Design the small gear that steers a driverless truck's drive wheel. It turns a ring gear of 108 teeth, module 2.5, 20° pressure angle and 20 mm face width, at a ratio of 6:1 and a centre distance of 157.5 mm. The ring sees up to 640 N m, in both directions.

The gear sits on a reducer's 20 mm shaft with a 6 mm DIN 6885 key. Taking the ring's upper face as datum, the shaft has a 25 mm shoulder 2 mm above it and ends 21.5 mm below it, where an M6 screw and a 28 mm washer close the joint. The mesh is greased and sheltered under a deck. 200 a year.

The ratio fixes 18 teeth, just enough to avoid undercut at 20°. The tooth force is 640 / 0.135 = 4.7 kN, and on the ring's 20 mm face the root sees about 4,740 / (20 × 2.5 × 0.31) = 306 MPa, reversing. That calls for a hard surface on a tough core, so the gear is hobbed in 16MnCr5, case-hardened, and its bore ground afterwards.

It is 24 wide, 2 mm more than the ring on each side, so a small error in height costs no contact. That is also 0.5 longer than the shaft's seat, so the washer clamps the gear against the shoulder and not the shaft's end. The keyway's corners leave 6.2 mm of steel under the tooth roots. Each tooth is thinned by 0.15 for backlash.

The model, in CadQuery:

```python
"""Pinion. z = 0 is its lower face, 22 below the ring's upper face; z runs up toward the shaft's shoulder."""

import math
import cadquery as cq


def polar(r, degrees):
    return r * math.cos(math.radians(degrees)), r * math.sin(math.radians(degrees))


GEAR_T = 20
MODULE = 2.5
PINION_TEETH = 18
BACKLASH = 0.15


def gear(teeth, width):
    """Involute teeth, 20 degrees, the first tooth on +x."""
    pitch = MODULE * teeth / 2
    base, tip, root = pitch * math.cos(math.radians(20)), pitch + MODULE, pitch - 1.25 * MODULE
    involute = lambda r: math.degrees(math.tan(a := math.acos(min(base / r, 1))) - a)
    half = lambda r: 90 / teeth - math.degrees(BACKLASH / 2 / pitch) + involute(pitch) - involute(r)
    profile = cq.Workplane("XY").moveTo(*polar(root, -half(root)))
    for k in range(teeth):
        a = 360 * k / teeth
        rise, fall = ([polar(r, a + s * half(r)) for r in (base, (base + tip) / 2, tip)] for s in (-1, 1))
        profile = (
            profile.lineTo(*rise[0])
            .threePointArc(rise[1], rise[2])
            .threePointArc(polar(tip, a), fall[2])
            .threePointArc(fall[1], fall[0])
            .lineTo(*polar(root, a + half(root)))
        )
        if k < teeth - 1:
            profile = profile.lineTo(*polar(root, a + 360 / teeth - half(root)))
    return profile.close().extrude(width)


keyway = cq.Workplane("XY", origin=(0, 0, -1)).box(12.8, 6, 31, centered=(False, True, False))  # DIN 6885 keyway

result = (
    gear(PINION_TEETH, GEAR_T + 4)
    .faces(">Z")
    .workplane(origin=(0, 0, 0))
    .hole(20)
    .cut(keyway)
)
```
